Insulating body of the downward-facing half of a battery connector, on the inside of a module's steel floor. Heights are from the body's seat, 1 above the floor, with a gasket between.

- It holds three 6 mm pins: power at x ±18.5, earth at y 14. Their metal ends 23.5 below the seat. Each is bored 3 mm from that end to a cross hole 4 above the seat.
- M5 lugs up to 13 wide sit on the pins' tails, 20 above the seat. The earth pin takes up to two. The power lugs must not turn or touch the earth lugs.
- The mating socket's seat is 23 below. Its towers are 11.3 across, 17 high (earth 20), in wells 15.6 across and 6 deep below its seat. It may be 0.6 off centre.
- A snap-in signal insert, 16 × 11.5, goes at y −2.5.
- The floor has two 4 mm holes 71 apart, and between them a T-shaped window for tubes and insert: slots 16.6 wide, centred on the pins, merged with a 19 × 14.5 rectangle centred on the signal insert.
- 806 V DC; no 12 mm finger may touch metal from below.
- 80,000 a year.

The pins have to be held firmly, insulated and tipped, so I mould the body over them. The melt runs through each cross hole and bore and forms a 3 mm plastic tip on the pin's end. PBT with 30% glass is stiff and insulates well, and its V0 grade is flame retardant.

A tube hangs round each pin, to 28 below the seat. Its mouth is 14 wide and the towers' tips are 8.9, so 0.6 of offset is caught easily, before the pins touch anything. Just inside, the bore is down to 11.8, so a 12 mm finger gets no more than its rounded end in. That meets the pin's plastic tip 1.5 behind the mouth; the metal starts at 4.5.

Above, each power tail stands in a U-shaped shroud 13.6 wide, which keeps its lug from turning and walls it off from earth.

The flange is 86 × 26, with a round lobe behind for the earth pin. It is only 2 thick, with a rim and a rib 4 high for stiffness. Two bosses take 3.5 mm tapping screws, and reach 1 below the seat to limit the gasket's squeeze.

The model, in CadQuery:

```python
"""Plug body. Lower connector, moulded over its three pins, which it tips against fingers. Its tubes find the towers before the pins touch;
a rim and a rib stiffen the flange over its gasket"""

from math import radians, tan
import cadquery as cq

PITCH = 170
PAN_T = 1
DRAFT, DRILL_POINT = 0.5, 0.3  # degrees; diameters
ROOT_R = 0.5
RIM_H = 24
FLOOR_Z = 44
FLOOR_TOP = FLOOR_Z + PAN_T
COVER_TOP = PITCH + RIM_H - 1
CONN_L, CONN_W, CONN_T, CONN_SCREW_X = 86, 26, 4, 35.5
CONTACTS = {"series": (-18.5, 0), "return": (18.5, 0), "earth": (0, 14)}
TOWER_D = 11.3
WELL_D = 15.6
WELL_DEPTH = 10
SLEEVE_D, SHROUD_D, SHROUD_BORE, SHROUD_H, SHROUD_REACH = 13.4, 17.8, 13.6, 12, 10  # a power contact's shroud takes a lug's palm up to 13 wide
TAIL_D = 10
TAIL_PROUD = 1
TAIL_GROOVE = (11, 13)
PIN_D, PIN_L, PIN_SHOULDER, PIN_TAIL, PIN_TIP, PIN_BORE, PIN_CROSS_D, PIN_CROSS_Z = 6, 23.5, 1.5, 20, 3, 3, 2.5, 4
CONTACT_D = 8.5
SIGNAL_Y = -2.5
SIGNAL_L = 16
SIGNAL_W = 11.5
GASKET_FITTED = 1
PLUG_BOSS = 8
PLUG_WALL, PLUG_RIB = 2, 1.4
PLUG_Z = FLOOR_TOP + GASKET_FITTED
PLUG_GAP = PITCH + PLUG_Z - COVER_TOP  # from the socket's seat to the plug's


def turned(*profile):
    """A profile of (diameter, z), revolved about z."""
    return cq.Workplane("XZ").polyline([(d / 2, z) for d, z in profile]).close().revolve(360, (0, 0), (0, 1))


def drafted(d, start, end, draft=DRAFT):
    """A round boss or core, d across at start, that narrows toward end."""
    return turned((0, start), (d, start), (d - 2 * abs(end - start) * tan(radians(draft)), end), (0, end))


def is_root(edge):
    """The inside corners of the moulding: round the tubes and bosses under the flange, and all round the floor of its pocket."""
    heights = [edge.startPoint().z, edge.endPoint().z]
    if all(abs(z - PLUG_WALL) < 0.01 for z in heights):
        return True
    return all(abs(z) < 0.01 for z in heights) and edge.IsClosed()


def connector_flange(z=0, corner=6):
    """Outline of the flange, at height z."""
    x, y = CONN_L / 2, CONN_W / 2
    r, earth_y = (WELL_D + 3.4) / 2, CONTACTS["earth"][1]
    return (
        cq.Workplane(origin=(0, 0, z))
        .moveTo(corner - x, -y)
        .lineTo(x - corner, -y)
        .tangentArcPoint((x, corner - y), relative=False)
        .lineTo(x, y - corner)
        .tangentArcPoint((x - corner, y), relative=False)
        .lineTo(r, y)
        .lineTo(r, earth_y)
        .threePointArc((0, earth_y + r), (-r, earth_y))
        .lineTo(-r, y)
        .lineTo(corner - x, y)
        .tangentArcPoint((-x, y - corner), relative=False)
        .lineTo(-x, corner - y)
        .tangentArcPoint((corner - x, -y), relative=False)
        .close()
    )


def pin_blank():
    """The melt runs through its cross hole and its bore to the insulating tip."""
    near, far = [PIN_TAIL - at for at in TAIL_GROOVE]  # the body is moulded into the tail's groove
    blank = turned(
        (0, -PIN_L), (PIN_D, -PIN_L), (PIN_D, PIN_SHOULDER), (TAIL_D, PIN_SHOULDER),
        (TAIL_D, far), (CONTACT_D, far), (CONTACT_D, near), (TAIL_D, near), (TAIL_D, PIN_TAIL), (0, PIN_TAIL),
    )
    bore_end = PIN_CROSS_Z + PIN_BORE / 2
    bore = turned((0, -PIN_L), (PIN_BORE, -PIN_L), (PIN_BORE, bore_end), (0, bore_end + DRILL_POINT * PIN_BORE))
    cross = cq.Workplane("XZ", origin=(0, 0, PIN_CROSS_Z)).circle(PIN_CROSS_D / 2).extrude(TAIL_D, both=True)
    return blank.cut(bore).cut(cross)


def shroud_form(x, z, toward, d, reach, height, draft):
    """A round form with one side carried out square, toward the connector's end."""
    return (
        cq.Workplane(cq.Plane((0, 0, z), (x, 0, 0), (0, 0, toward)))
        .moveTo(0, -d / 2)
        .lineTo(reach, -d / 2)
        .lineTo(reach, d / 2)
        .lineTo(0, d / 2)
        .threePointArc((-d / 2, 0), (0, -d / 2))
        .close()
        .extrude(height, taper=draft)
    )


def contact_sleeve(x, root, tail):
    """Round the tail of the contact at x. A power contact's stands in a shroud that opens toward its own end of the connector: the two cheeks keep its lug
    from turning, and wall it off from the earth lugs and the signal wires"""
    end, top = tail - TAIL_PROUD, tail + SHROUD_H
    if not x:
        return drafted(SLEEVE_D, root, end, 2 * DRAFT)
    return (
        shroud_form(x, root, 1, SHROUD_D, SHROUD_REACH, top - root, 2 * DRAFT)
        .cut(shroud_form(x, top, -1, SHROUD_BORE, 2 * SHROUD_REACH, top - root, DRAFT))
        .union(drafted((SHROUD_D + SHROUD_BORE) / 2, root, end, 2 * DRAFT))
    )


mouth = CONN_T - WELL_DEPTH + 1 - PLUG_GAP
body = connector_flange().extrude(CONN_T, taper=2 * DRAFT)

# the pocket leaves a rim, a rib and a wall round the signal opening
depth = CONN_T - PLUG_WALL
spread = depth * tan(radians(2 * DRAFT))
rib = cq.Workplane(origin=(0, 0, PLUG_WALL)).rect(CONN_L, PLUG_RIB + 2 * spread).extrude(depth, taper=2 * DRAFT)
signal_wall = (
    cq.Workplane(origin=(0, SIGNAL_Y, PLUG_WALL))
    .rect(SIGNAL_L, SIGNAL_W)
    .offset2D(PLUG_RIB + spread)
    .extrude(depth, taper=2 * DRAFT)
)
pocket = connector_flange(CONN_T).offset2D(-PLUG_RIB).extrude(-depth, taper=2 * DRAFT)
body = body.cut(pocket.cut(rib).cut(signal_wall))

for x, y in CONTACTS.values():
    tube = drafted(WELL_D - 0.2, 0, mouth)
    bore = turned((0, mouth), (TOWER_D + 2.7, mouth), (TOWER_D + 0.5, mouth + 1.5), (TOWER_D, 0), (0, 0))
    body = body.union(tube.translate((x, y, 0))).cut(bore.translate((x, y, 0)))
for x in (-CONN_SCREW_X, CONN_SCREW_X):
    body = (
        body.union(drafted(PLUG_BOSS, PLUG_WALL, 10).translate((x, 0, 0)))
        .union(drafted(PLUG_BOSS, 0, -GASKET_FITTED).translate((x, 0, 0)))
        .cut(drafted(2.9, 10, -GASKET_FITTED).translate((x, 0, 0)))
    )
body = body.edges().filter(is_root).fillet(ROOT_R)

for x, y in CONTACTS.values():
    body = body.union(contact_sleeve(x, PLUG_WALL, PIN_TAIL).translate((x, y, 0)))
pin = turned((0, 0), (PIN_D, 0), (PIN_D, -PIN_L - PIN_TIP / 2), (PIN_D - 2, -PIN_L - PIN_TIP), (0, -PIN_L - PIN_TIP))
for x, y in CONTACTS.values():
    body = body.union(pin.translate((x, y, 0))).cut(pin_blank().translate((x, y, 0)))

signal_opening = cq.Workplane(origin=(0, SIGNAL_Y, 0)).rect(SIGNAL_L + 0.1, SIGNAL_W + 0.1).extrude(CONN_T, taper=DRAFT)
result = body.cut(signal_opening)
```
